- Part of the brake that stops a tape reel from running on. It turns with the reel's shaft and is pressed against a felt ring on a fixed housing.
- Shaft: 10 mm, with one flat 4 mm from the axis; the disc must slide along it as the felt wears.
- Felt: ring, 30 outside, 10.5 inside. The housing behind it is 36 across, with a 20 mm hole.
- On the other side a coil spring, 16 outside and 12 inside, pushes on it.
- Drag: up to 0.3 N m.
- Runs dry, and must not rust into the felt when the machine stands idle.
- One to a machine, 40 machines a year.

The disc needs three things: a flat face for the felt, a grip on the shaft, and no rust. A laser-cut ring of 2.5 mm stainless 304 gives all three without a coat that could rub off.

It is 30 mm across, like the felt, so the felt works out to its rim. Inside 20 mm the housing's hole leaves it unbacked, so the working ring is 20 to 30 mm. The bore is 10.4 mm, closed on one side by a straight edge 4.2 mm from the axis. That edge meets the shaft's flat and turns the disc, with 0.2 mm of play so that it can follow the felt. The laser cuts it together with the bore, so there is no key and no milling.

The flat is 6 mm wide, but the play lets the disc turn and shift until one edge of the flat bears, about 2.4 mm off the axis: 0.3 N m / 2.4 mm = 125 N, which the 2.5 mm edge carries easily. Tumbling takes off the burr that would tear the felt.

CAD program (FreeCAD, mm):

```python
"""Drag disc. Keyed to the reel shaft, it rubs the felt on the housing."""

import math

import FreeCAD as App
import Part
from FreeCAD import Vector


TAIL_FLAT_Y = 4
DRAG_D = 30
DRAG_DISC_T = 2.5


outside = DRAG_D
shaft = 10
flat = TAIL_FLAT_Y
t = DRAG_DISC_T

# D-shaped bore, with its flat towards +y
bore_r = (shaft + 0.4) / 2
flat_y = flat + 0.2
flat_x = math.sqrt(bore_r**2 - flat_y**2)
left = Vector(-flat_x, flat_y, 0)
right = Vector(flat_x, flat_y, 0)
outline = Part.Wire([
    Part.Arc(left, Vector(0, -bore_r, 0), right).toShape(),
    Part.LineSegment(right, left).toShape(),
])
bore = Part.Face(outline).extrude(Vector(0, 0, t))

result = Part.makeCylinder(outside / 2, t).cut(bore)
Part.show(result)
```
